The forearm of a rover's scoop arm consists of two parallel plates, 46 mm apart inside and 5 mm thick, of which only one is driven at the elbow. This part joins them partway along, so that both turn together and stay parallel. It sits 58 mm up from the elbow's axis and 4 mm forward, where each plate has a clearance hole for M3; both screws enter 7 mm beyond the plate's inner face. The scoop turns about an axis 105 mm up from the elbow and, as it passes, sweeps within 36.5 mm of that axis. The elbow gives 1 N m at peak, and half of it may have to cross to the second plate. Three are needed a year.

Half the elbow's peak torque is 0.5 N m, which at 58 mm from the axis puts 8.6 N across the tie. In a rod held at both ends this gives about 0.2 N m of bending, or 6 MPa at 7 mm diameter. Strength is no issue; what counts is that the length is exact and the ends are square, since they set the plates' spacing.

A plain turned rod of 6061-T6 does this best: 7 mm across and 46 mm long, faced at both ends, with a 0.3 mm chamfer.

The diameter leaves 2 mm of metal round an M3 thread and a ring for the plate to rest on. The tie then clears the passing scoop by 7 mm. Each end is tapped 9 mm deep, so that a screw reaching 7 mm in never bottoms before it clamps.

The model, in CadQuery:

```python
"""Forearm tie. The origin is the middle of the rod, not the elbow's axis; Z runs along the rod, and the plates' inner faces lie at its two ends."""

import cadquery as cq

PITCH = {2: 0.4, 2.5: 0.45, 3: 0.5, 4: 0.7, 6: 1}
PLATE_Z = 23
TIE_D = 7


def tapped(face, m, depth, run_out=3):
    """A blind thread with the tap drill's run-out, in pitches, under it."""
    return face.cboreHole(m - PITCH[m], m, depth, depth + run_out * PITCH[m])


TIE_THREAD = 9

tie = cq.Workplane("XY").circle(TIE_D / 2).extrude(PLATE_Z, both=True)
tie = tie.faces("<Z or >Z").edges().chamfer(0.3)
for end in (">Z", "<Z"):
    tie = tapped(tie.faces(end).workplane(), 3, TIE_THREAD)

result = tie
```
